A solar toy car is driven by friction: this piece sits on a motor shaft, 2 mm across and 8 mm long, and turns a 62 mm foam wheel at a ratio near 10 to 1. From the motor's face, a bush takes up the first 1.2 mm and the wheel's tread lies at 22 to 28 mm, but can shift by 0.7 mm either way; the two axes are 32.45 mm apart, and the foam should be overlapped by 1.5 to 2 mm to preload the mounting. It carries 0.7 N across and 1.5 N mm of torque, the wheel is pushed on over its free end, tools open along one line, and 20,000 are needed a year.

At the middle of the tread the roller is 6.4 mm across, which gives 62/6.4 = 9.7 to 1 and an overlap of 34.2 − 32.45 = 1.75 mm.

I mould it in PA6, which takes the press on the shaft without splitting. The bore is 1.95 mm and 6.3 mm deep, so the roller starts 0.5 mm clear of the motor's bush. It is 29 mm long. Its running face ends 29.7 mm from the motor's face, 1 mm past the 28.7 mm that the tread gets to at its furthest. Beyond that a 1 mm cone leads the foam under it as the wheel goes on.

The mould parts at the motor's end, so no seam crosses the running face, and 0.5° of draft lets it out. The free end is cored to 3.2 mm to even out the wall. A 1.2 mm vent joins core and bore, where the two core pins meet and steady each other.

CAD program (FreeCAD, mm):

```python
"""Roller."""

import FreeCAD as App
import Part
from FreeCAD import Vector
from math import radians, tan

TRACK = 114
LEAD_IN = 0.4
SHAFT_L = 8
MOTOR_PROUD = 2
ROLLER_D, ROLLER_CORE_D = 6.4, 3.2  # ROLLER_D: at the middle of the tread
ROLLER_L = 29
ROLLER_DRAFT = 0.5  # it tapers toward its tip
ROLLER_TIP = 1  # with the roller held aside by a finger, this cone leads the tread under it as the wheel is pushed on
ROLLER_BORE, ROLLER_SEAT = 1.95, 6.3  # nylon, which doesn't split when it is pressed on the shaft up to the floor of the bore
ROLLER_FLOOR, ROLLER_VENT = 1.2, 1.2  # the two core pins meet in the vent and keep each other true
FOAM_T = 10
FRAME_GAP = 40
FRAME_X = FRAME_GAP / 2 + FOAM_T
MOTOR_X = FRAME_X + MOTOR_PROUD
ROLLER_X = MOTOR_X + SHAFT_L - ROLLER_SEAT

# z = 0 is the motor's end; the bore takes the 2 mm motor shaft, and the free end is cored out
slope, floor = tan(radians(ROLLER_DRAFT)), ROLLER_SEAT + ROLLER_FLOOR
root = ROLLER_D / 2 + (TRACK / 2 - ROLLER_X) * slope
half = [
    (ROLLER_BORE / 2 + LEAD_IN, 0),
    (root, 0),
    (root - (ROLLER_L - ROLLER_TIP) * slope, ROLLER_L - ROLLER_TIP),
    (root - ROLLER_L * slope - ROLLER_TIP, ROLLER_L),
    (ROLLER_CORE_D / 2, ROLLER_L),
    (ROLLER_CORE_D / 2 - (ROLLER_L - floor) * slope, floor),
    (ROLLER_VENT / 2, floor),
    (ROLLER_VENT / 2, ROLLER_SEAT),
    (ROLLER_BORE / 2, ROLLER_SEAT),
    (ROLLER_BORE / 2, LEAD_IN),
]
points = [Vector(x, 0, z) for x, z in half]
profile = Part.Face(Part.makePolygon(points + points[:1]))
roller = profile.revolve(Vector(0, 0, 0), Vector(0, 0, 1), 360)

result = roller
Part.show(result)
```
